- 300 a year are needed for belt stages under a dock's deck. The block carries the idler pulley's shaft and slides 8 mm to set the belt.
- Datum: the tray's floor, and the shaft's axis 29.5 above it.
- Bearings: two, flanged, 12 x 24 x 6; their outer rings stand still. Their flanges bear on faces 25 apart.
- Clamped by two M6 x 60 screws from above, 18 each side of the axis, midway between the faces. They end in a threaded strip under the 3 mm floor.
- A spring, 15 in diameter, pushes with 340 N on the side toward the other pulley, 25 from the axis. Its line lies 12 above the floor and 14.5 behind the front face.
- A guide bar, 20 wide, is screwed to the rear face by two M5 x 30, 8 each side of the axis and 6 above the floor.
- Once the stage is built in, only the top can be reached.

The block has to slide under spring force and then be locked from above. I saw it from 50 mm square 6061 bar, face both sides to 25 and bore it through at 24.01. The bearings drop in from each side onto their flanges.

Two 6.6 holes run the full 50 height for the long clamping screws. Slackening both from above frees the block, and the spring does the rest.

The spring sits in a pocket of 16 diameter, which only has to keep it in place. It is 2 deep, because the screw's hole begins 3.7 behind that face and 1.7 of wall should remain.

The guide bar bears on the milled rear face, which is square to the bore, so the bar can keep the pulley in line. Its M5 threads are 13 deep for the 10 of screw that pass the bar. They lie 4 clear of the clamping holes.

The model, in CadQuery:

```python
"""Idler block."""

import cadquery as cq

STAGE_T = 3
CARRIAGE_H = 28
BLOCK = 50
BLOCK_T = 25
BLOCK_V = 14.5
BLOCK_FEET = 18
BEARING_SEAT = 24.01
TENSION_D = 15
TENSION_V = 29
TENSION_W = 12
TENSION_POCKETS = (2, 6)
SLIDER = (130, 20, 12)
SLIDER_SCREW = 8
BELT_AXIS = CARRIAGE_H + STAGE_T / 2
CLEAR = {3: 3.4, 4: 4.5, 5: 5.5, 6: 6.6, 8: 9, 10: 11, 12: 13.5}
PITCH = {3: 0.5, 4: 0.7, 5: 0.8, 6: 1, 8: 1.25, 10: 1.5, 12: 1.75, 16: 2}


def tapped(work, d, deep):
    """Blind tapped holes, drilled three pitches deeper than their threads."""
    return work.cboreHole(round(d - PITCH[d], 1), d, deep, deep + 3 * PITCH[d])


def pulley_block():
    """z is the pulley's axis, and the block stands on its -y face."""
    return (
        cq.Workplane("XY", origin=(0, -BELT_AXIS, 0))
        .box(BLOCK, BLOCK, BLOCK_T, centered=(True, False, False))
        .faces(">Z")
        .workplane(origin=(0, 0, 0))
        .hole(BEARING_SEAT)
        .edges("%CIRCLE")
        .chamfer(0.3)
    )


block = (
    pulley_block()
    .faces("<Y")
    .workplane(origin=(0, 0, BLOCK_T / 2))
    .pushPoints([(-BLOCK_FEET, 0), (BLOCK_FEET, 0)])
    .hole(CLEAR[6])
    .faces(">X")
    .workplane(origin=(0, TENSION_W - BELT_AXIS, TENSION_V - BLOCK_V))
    .hole(TENSION_D + 1, TENSION_POCKETS[0])
)
block = tapped(
    block.faces(">Z")
    .workplane(origin=(0, SLIDER[2] / 2 - BELT_AXIS, 0))
    .pushPoints([(-SLIDER_SCREW, 0), (SLIDER_SCREW, 0)]),
    5,
    13,
)

result = block
```
